In a small hot-air engine a 2.97 mm steel rod carries the displacer through the wall between the air space and the open crank side. Please design its guide.

The wall is 6 mm thick with a 6.0 mm hole. Zero is its face on the displacer's side. The displacer comes to within 1 mm of that face. It has a recess in its end, 8 mm across and 6 mm deep, round the rod. On the crank side a sliding shoe stops 1 mm from the wall, so nothing may stick out there.

At full reach the displacer's nose is 40 mm from zero, inside a glass tube with 0.7 mm round it. It must not touch. The rod strokes 14 mm at 1,500 rpm, oiled now and then, at about 100 °C. The guide must also hold back 0.3 bar with almost no friction. 5,000 a year.

Length is what keeps the nose off the glass, and the only place to find it is inside the displacer's recess. So the bush fills the 6 mm wall and continues 6 mm beyond it as a 7 mm head. The head keeps 0.5 mm round it and 1 mm from the recess's bottom.

With a 3 mm bore the rod has 0.03 mm of play. Over 12 mm that lets the nose tilt by 0.03 / 12 × 40 = 0.1 mm. A bush only as long as the wall would allow twice that. The same close, long gap holds back the air, with no rubbing seal to slow the engine.

Brass runs well against steel with a little oil. The bush is turned and reamed from bar. Its 6.03 mm body presses into the 6.0 mm hole, led in by a 0.4 mm chamfer, and the head's shoulder stops it. Pressing can close the bore, so it is reamed again in place.

CAD program (OpenSCAD, mm):

```openscad
/*
Guide bush.

Z = 0 is the wall's face on the displacer's side. +Z points to the crank side,
so the head lies at minus Z. WEB_FROM and WEB_TO serve only for the wall's thickness.
*/

$fn = 96;

EDGE = 0.4;
WEB_FROM = 17;
WEB_TO = 23;
BUSH_D = 6.03;
BUSH_BORE = 3;
BUSH_HEAD_D = 7;
BUSH_HEAD = 6;
BUSH_L = WEB_TO - WEB_FROM;

rotate_extrude()
    polygon([
        [BUSH_BORE / 2, -BUSH_HEAD],
        [BUSH_HEAD_D / 2, -BUSH_HEAD],
        [BUSH_HEAD_D / 2, 0],
        [BUSH_D / 2, 0],
        [BUSH_D / 2, BUSH_L - EDGE],
        [BUSH_D / 2 - EDGE, BUSH_L],
        [BUSH_BORE / 2, BUSH_L]
    ]);
```
